Where a sliding sleeve leaves the water head of a vacuum capacitor, one part has to guide it, hold back water at up to 3 bar and 70 °C, and send any leakage to a drain before it reaches the greased drive above. Measured up from its seat, a shoulder with a 35 mm opening, the head's bore is 40 mm to a height of 6.5 mm and 42 mm above that, with a 2 mm drain at 8 mm and a stop washer of 29 mm bore lying at 13 mm; the sleeve is 27.96 mm across and slides 46 mm without turning. If the motor runs into its lower stop, the washer presses down with 2,800 N from the screw and 730 N from the electrode, about 3,500 N; seals must be renewable at a bench, and the yearly need is 300.

One turned bronze piece guides the sleeve and carries three rubber rings, so they come out together for service.

- **Guide:** the 28 mm bore runs 0.04 mm over the sleeve. A 41.96 mm collar centres the bush in the 42 mm bore; the body is 39.9 mm, looser, so that it does not fight the collar.
- **Water seals:** an outer groove squeezes a 2 mm O-ring to 1.5 mm. An inner groove, 32.1 mm across, squeezes a 2.5 mm ring on the sleeve by 17%.
- **Drain:** a 2 mm side hole at 8 mm sits between sliding seal and wiper. It opens into a 3 mm high gutter under the collar, so the bush can sit at any angle to the head's drain.
- **Wiper:** a second 2.5 mm ring lies in an open recess at the top, which the washer closes.
- **Strength:** between the two grooves π/4 × (37² − 32.1²) = 266 mm² remains, so 3,500 N gives 13 MPa.

CAD program (CadQuery, mm):

```python
"""Guide bush. Its collar centres it; the gutter under the collar gathers what weeps."""

import cadquery as cq

SLIP = 0.05
RUN = 0.04
FINE_BREAK = 0.3
GLAND_W = 2.7
GLAND_DEEP = 1.5
HEX = 60
SEAM_H = 73
WASHER_BORE = 42
BUSH_D, BUSH_H, BUSH_SEAT, BUSH_GLAND = 40, 13, 71, 1.5
ROD_GLAND = 2.5
ROD_GLAND_D = 32.1
ROD_GLAND_W = 3.3
DUST_H = 3
SLEEVE_D = 28
SET_H = 6
WEEP_D, WEEP_H, WEEP_ROOM = 2, SEAM_H + SET_H, 3  # what passes the sliding O-ring runs out here; WEEP_H and BUSH_SEAT count from the head's lower end


def ring(outer, inner, z, height):
    """Extrudes a ring, or a disc if inner is 0, upward from z."""
    plan = cq.Workplane("XY", origin=(0, 0, z)).circle(outer / 2)
    if inner:
        plan = plan.circle(inner / 2)
    return plan.extrude(height)


def side_hole(d, z, side=1):
    """A hole's tool from the axis out through the rear, or with side -1 the front."""
    return cq.Workplane("XZ", origin=(0, 0, z)).circle(d / 2).extrude(-side * HEX)


body, collar, collar_z = BUSH_D - 2 * SLIP, WASHER_BORE - RUN, WEEP_H + WEEP_ROOM / 2 - BUSH_SEAT

flange = (
    ring(collar, 0, collar_z, BUSH_H - collar_z)
    .edges("%CIRCLE").chamfer(FINE_BREAK)
    .cut(ring(SLEEVE_D, 0, collar_z, BUSH_H - collar_z))
)

result = (
    ring(body, SLEEVE_D, 0, collar_z)
    .faces("<Z").edges().chamfer(FINE_BREAK)
    .union(flange)
    .cut(ring(BUSH_D, BUSH_D - 2 * GLAND_DEEP, BUSH_GLAND, GLAND_W))
    .cut(ring(ROD_GLAND_D, 0, ROD_GLAND, ROD_GLAND_W))
    .cut(ring(ROD_GLAND_D, 0, BUSH_H - DUST_H, DUST_H))
    .cut(side_hole(WEEP_D, WEEP_H - BUSH_SEAT))
)
```
